Two equal pieces keep the stirrer shaft of our paint tank in place, one above its upper bearing and one below its lower. Datum for each is the flange of the bearing bush it runs against: 12 mm bore, 20 mm outside, PTFE-lined. The shaft is 11.95 mm and turns at about 400 rpm. The lower piece takes 46 N from the tank's pressure, the upper one only the weight of shaft and paddle. The shaft offers a place for an M3 set screw 5.5 mm from the upper flange and 5.7 mm from the lower. Above the upper flange a coupling starts at 12.5 mm. The piece must come off and be reset with a hexagon key, since the shaft seal is adjusted from time to time. The lower one lives in paint vapour. That makes 2,400 a year.

The end face is a bearing surface, so I size that first. At 19 mm outside, the collar stays within the 20 mm flange. After a 0.5 mm chamfer its face runs from 12 to 18 mm diameter, which is 141 mm², and 46 N on it is 0.33 MPa, a light load for a dry bush.

Brass C360 runs well on the PTFE lining, bears the vapour and turns quickly from bar.

The length is 11 mm, with the M3 hole in the middle, 5.5 mm from either end. The collar is therefore the same both ways up and fits both places. It leaves 1.5 mm to the coupling above. The wall is 3.5 mm thick, seven turns of M3 thread, enough to hold a set screw that is loosened now and then. The 12 mm bore slides on the shaft by hand.

The part in CadQuery (millimetres):

```python
"""Collar."""

import cadquery as cq

M3_D = 3
BUSH_BORE = 12  # ISO 3547
COLLAR_D, COLLAR_LONG = 19, 11

collar = (
    cq.Workplane("XY")
    .circle(COLLAR_D / 2)
    .extrude(COLLAR_LONG)
    .edges("%CIRCLE")
    .chamfer(0.5)
    .faces(">Z")
    .workplane()
    .hole(BUSH_BORE)
)

radial_hole = (
    cq.Workplane("YZ", origin=(0, 0, COLLAR_LONG / 2))
    .circle(M3_D / 2)
    .extrude(COLLAR_D)
)

result = collar.cut(radial_hole)
```
